A pool-cleaning robot has to drop its water through the floor when it is lifted, yet stay shut while its pump sucks at up to 5 kPa. Please design the valve under the floor.

Datum: the centre of the floor's underside, x across the robot, y along its travel. The floor is 2.5 mm thick. Its openings lie in pairs centred at x = ±21, ±63 and ±109, y = ±31. A pair takes up 32 mm in x, with a 3 mm bar in the middle, and 22 mm in y.

A brush goes on from below. Its base, 284 × 24 mm and centred on y = 0, presses on your part, and its six 6 mm pegs pass through at x = ±24, ±72 and ±120. Stay within y = ±63, where the suction nozzles begin. The water is chlorinated or salt. We need 10,000 a year.

Suction can do the closing, so one flat sheet of rubber is enough, with no hinge or spring. I take 1.5 mm EPDM, which stands pool water, and cut it on a steel-rule die.

The sheet is 260 × 94 mm with 6 mm corners, so it laps the outermost openings by 5 mm on every side. Six 6.2 mm holes let the brush's pegs through, and the brush's base clamps the middle. From its edge at y = 12 a wing 35 mm wide hangs free on each side. It droops under the water's weight once the robot is lifted out of the pool.

Each half opening is 14.5 × 22 mm. At 5 kPa that is 1.6 N, and the rubber between the bars sees about 0.35 MPa, so it is not drawn in. The sheet is the same from both faces and both ends and cannot be fitted wrongly.

CAD program (CadQuery, mm):

```python
"""Floor flap. Lies between floor and brush. Suction holds its wings shut; they drop and empty the robot when it is lifted. Here z = 0 is the sheet's lower face, and the floor's underside lies at z = 1.5."""

import cadquery as cq

FLAP_T = 1.5
FLOOR_DRAINS = (-109, -63, -21, 21, 63, 109)
FLOOR_DRAIN_Y = 31
FLOOR_DRAIN = (32, 22)
BRUSH_PEG = 6
BRUSH_PEGS = (-120, -72, -24, 24, 72, 120)

flap = (
    cq.Workplane("XY")
    .rect(2 * FLOOR_DRAINS[-1] + FLOOR_DRAIN[0] + 10, 2 * FLOOR_DRAIN_Y + FLOOR_DRAIN[1] + 10)
    .extrude(FLAP_T)
    .edges("|Z")
    .fillet(6)
    .cut(
        cq.Workplane("XY")
        .pushPoints([(x, 0) for x in BRUSH_PEGS])
        .circle(BRUSH_PEG / 2 + 0.1)
        .extrude(FLAP_T)
    )
)

result = flap
```
